Two angled M23 connectors, about 0.1 kg together, stand on this piece on top of a servo motor. Positions are from its centre, across by along. The connectors sit 15.5 mm to either side and must point straight along the motor, within 2 degrees. Each has a 24.5 mm foot with an O-ring that needs a flat seat out to 23.6 mm, and below it a stem, M20 × 1.5 and 7.5 mm long, with two flats 17.5 mm apart that lie across the motor. A lock nut 3.5 mm thick grips the stem from below. The piece rests on four bosses with M3 threads at 31.75 by 13.5 mm to each side, over a foam seal on a pad 72 mm wide and 42 mm long. It is part of the earthed outer metal. Cable plugs are fitted and removed by hand. 400 a year.

The stem limits the thickness: 7.5 mm less the 3.5 mm nut leaves 4 mm at most. A 3.04 mm sheet gives the nut its full thread with about 1 mm to spare, and is stiff enough for plugs handled by hand. It is 6061-T6, laser-cut, deburred and painted, with the contact faces masked for earthing.

The connector holes do the clocking. Each is 20.4 mm round with two flats 17.7 mm apart. With 0.1 mm of play a side on flats about 9.7 mm long, a connector can turn by roughly 1.2 degrees. Round holes would leave that to the nut's friction.

The holes stay inside the O-ring's seat, and 10.6 mm of metal remains between them. The plate is 72 by 38 mm with 2 mm corners, as wide as the pad, and has four 3.4 mm screw holes.

The part in build123d (millimetres):

```python
"""Connector plate."""

from build123d import *

CLEARANCE = {3: 3.4, 4: 4.5, 5: 5.5}
PAD_W = 72
PLATE_L = 38
PLATE_T = 3.04
PLATE_R = 2
PLATE_SCREW_PITCH = (63.5, 27)
PLATE_SCREW = 3
ELBOW_PITCH = 31
STEM_D = 20
STEM_AF = 17.5
STEM_PLAY, STEM_FLAT_PLAY = 0.2, 0.1  # a side


def corners_of(across, along):
    return [(sx * across / 2, sy * along / 2) for sx, sy in ((1, 1), (-1, 1), (-1, -1), (1, -1))]


PLATE_HOLES = corners_of(*PLATE_SCREW_PITCH)
ELBOW_X = (ELBOW_PITCH / 2, -ELBOW_PITCH / 2)  # power, signal
STEM_HOLE_D, STEM_HOLE_AF = STEM_D + 2 * STEM_PLAY, STEM_AF + 2 * STEM_FLAT_PLAY

with BuildPart() as plate:
    with BuildSketch():
        RectangleRounded(PAD_W, PLATE_L, PLATE_R)
        with Locations(*PLATE_HOLES):
            Circle(CLEARANCE[PLATE_SCREW] / 2, mode=Mode.SUBTRACT)
    extrude(amount=PLATE_T)
    # two flats in each hole clock its connector within 1.3 degrees
    with BuildSketch():
        with Locations(*[(x, 0) for x in ELBOW_X]):
            Circle(STEM_HOLE_D / 2)
        Rectangle(PAD_W, STEM_HOLE_AF, mode=Mode.INTERSECT)
    extrude(amount=PLATE_T, mode=Mode.SUBTRACT)

result = plate.part
```
